This part hangs a small brushless motor in a shaker's frame and lets it slide to tighten the drive belt. Taking the motor's axis as datum, the motor has a 42 mm square face, a 22 mm spigot and four M3 threads on a 31 mm square; the frame offers two flat pads with M5 threads 35 mm either side, used with 10 mm washers. The motor must move 3 mm each way, square to the line of the M5 screws, and then stay put against a belt pull of about 13 N at 26 W and 3000 rpm. Shafts at 58 mm either side limit the width to 100 mm; 3,000 a year, indoors.

Everything here lies in one plane, so a flat plate is enough: 86 x 46 x 3 mm S235, cut by laser with all its holes in one pass and zinc plated.

The centre hole is 22.5 mm and clears the spigot by 0.25 mm all round. The four 3.4 mm screw holes leave the M3 screws only 0.2 mm all round, so the screws place the motor as well as clamp it. That is close enough, since the belt is set by the slots.

The two M5 screws run in slots 5.5 mm wide and 11.5 mm long, which give the 3 mm of travel each way. The slots lie along the belt's pull, so the motor moves straight as the belt is tightened. At 35 mm from the axis they leave 5 mm of plate outside them, and the 10 mm washers bear fully within the edge.

The width of 86 mm stays 7 mm inside the limit on each side.

The part in OpenSCAD (millimetres):

```openscad
// Motor plate.

$fn = 96;

function both_sides(points) = [for (p = points, side = [-1, 1]) [side * p[0], p[1]]];

MOTOR_PITCH = 31;
MOTOR_SPIGOT = 22;
MOTOR_PLATE = [86, 46];
MOTOR_PLATE_T = 3;
MOTOR_SCREWS = both_sides([[35, 0]]);

module rounded_rectangle(size, r) {
    offset(r = r)
        square([size[0] - 2 * r, size[1] - 2 * r], center = true);
}

// Upright slot, its length measured between the centres of its ends
module slot(separation, width) {
    hull()
        for (y = [-separation / 2, separation / 2])
            translate([0, y])
                circle(d = width);
}

module plate() {
    linear_extrude(height = MOTOR_PLATE_T)
        difference() {
            rounded_rectangle(MOTOR_PLATE, 4);
            circle(r = MOTOR_SPIGOT / 2 + 0.25);
            for (x = [-MOTOR_PITCH / 2, MOTOR_PITCH / 2], y = [-MOTOR_PITCH / 2, MOTOR_PITCH / 2])
                translate([x, y])
                    circle(r = 1.7);
            for (p = MOTOR_SCREWS)
                translate(p)
                    slot(6, 5.5);  // sets the belt
        }
}

plate();
```
